On a sewer crawler the camera head hangs ahead of the hull and can be knocked nose-down; its flat back, 5 mm behind the tilt axis, must then land on this part after 10 to 15 degrees, before it reaches a cable gland. With heights from the ground and distances ahead of the hull's flat front face, the tilt axis is 48 mm ahead at 93 mm height as mounted and 44 ahead at 79 at its lowest; two M3 threads, 7 mm deep, wait in the face 32 mm right of the centreline at heights 80 and 98, the gland's well begins 20 mm right of it, and a tyre turns below 70 mm height up to 20 mm ahead. The head's back is a disc of 100 mm diameter, centred on the centreline at the tilt axis's height; the stop must meet it between a hump, which reaches 25 mm right of the centreline, and a block that begins at 39 mm. The hull's face ends at 73 mm height, and a side housing below that stands up to 15 mm ahead. Allow 100 N rearward from the head in wet sewage, and plan for 30 a year.

The head's back must be caught low down and well forward, while the threads sit higher on the hull. That gives a horn: a foot on the hull face from 75 to 104 mm height, reaching forward and down to a rounded tip of 2 mm radius centred 33.5 mm ahead at 60 mm height. The back meets the tip at about 12.5° nose-down as mounted and 11° at the lowest setting. The underside rises from the tip and stays above the tyre's space.

It is milled from aluminium 6061-T6 as one profile 10 mm thick, then anodised. This leaves 7 mm to the gland's well.

The screw heads go in through 6 mm bores from the front and clamp a 6 mm foot, so M3 × 12 screws have 6 mm of thread in the hull. A push of 100 N at the tip acts 15 mm below the foot's lower edge. The upper screw alone, 23 mm above that edge, would hold it with 65 N.

The model, in build123d:

```python
"""Head stop. z is the height from the ground. The hull's front face is at y = 65, and y falls ahead of it; x is 0 on the centreline and negative to the right."""

import math
from build123d import *

CLEAR = {2: 2.4, 3: 3.4, 4: 4.5, 5: 5.5, 6: 6.6}
COUNTERBORE = {3: (6, 3.1), 4: (7.5, 4.2), 5: (9, 5.2)}  # diameter, depth
HORN_X, HORN_T, HORN_TIP, HORN_R = -37, 10, (31.5, 60), 2  # the head stop, which keeps a lowered head off the hull's gland and its cable off the tyre
HORN_ROOT = (75, 104)
HORN_KNEES = (50, 42)
HORN_SCREW_Z = (80, 98)
HORN_FOOT = 6
HULL_FRONT = 65
POCKET_R = 8.5


def across(y):
    """A cross section of the body: sketched in x and z, facing forward."""
    return Plane.XZ.offset(-y)


def facing(plane, points, down=False):
    """The mouths of holes at points of a plane."""
    return [Plane(plane.from_local_coords((u, v, 0)), plane.x_dir, -plane.z_dir if down else plane.z_dir) for u, v in points]


def polar(pcd, count, start=90, centre=(0, 0)):
    return [(centre[0] + pcd / 2 * math.cos(t), centre[1] + pcd / 2 * math.sin(t)) for t in (math.radians(start + k * 360 / count) for k in range(count))]


HORN_SCREWS = [(HORN_X + HORN_T / 2, z) for z in HORN_SCREW_Z]


def profile(*points):
    """Half section of a turned piece from (radius, z); a third number chamfers that corner, a negative one rounds it."""
    with BuildSketch() as half:
        Polygon(*[p[:2] for p in points], align=None)
        for r, z, size in (p for p in points if len(p) > 2):
            corner = half.vertices().sort_by_distance((r, z, 0))[0]
            chamfer(corner, size) if size > 0 else fillet(corner, -size)
    return Plane.XZ * half.sketch


def cut(places, *points):
    """Cuts a round hole of that half section, from (radius, depth), at each mouth."""
    cutter = Solid.revolve(profile(*[(r, -depth) for r, depth in points]).face(), 360, Axis.Z)
    with Locations(*places):
        add(cutter, mode=Mode.SUBTRACT)


def counterbored(places, m, through, depth=None, above=0.0):
    d, usual = COUNTERBORE[m]
    depth = usual if depth is None else depth
    cut(places, (0, -above), (d / 2, -above), (d / 2, depth), (CLEAR[m] / 2, depth), (CLEAR[m] / 2, through), (0, through))


def horn_outline():
    """In y and z. The head's back meets the tip as mounted and lower, and the ramp above that, until the head's arms are raised by about 34 degrees."""
    (low, high), (under, over) = HORN_ROOT, HORN_KNEES
    with BuildSketch() as horn:
        with Locations(HORN_TIP):
            Circle(HORN_R)
        Polygon((HULL_FRONT, low), (HULL_FRONT, high), (over, high), *polar(2 * HORN_R, 1, 165, HORN_TIP), *polar(2 * HORN_R, 1, -50, HORN_TIP), (under, low), align=None)
        fillet(horn.vertices().sort_by_distance((under, low, 0))[0], POCKET_R)
    return horn.sketch


with BuildPart() as horn:
    extrude(Plane.YZ.offset(HORN_X) * horn_outline(), HORN_T, (1, 0, 0))
    counterbored(facing(across(HULL_FRONT - HORN_FOOT), HORN_SCREWS), 3, HORN_FOOT, 0, above=HULL_FRONT - HORN_TIP[0])

result = horn.part
```
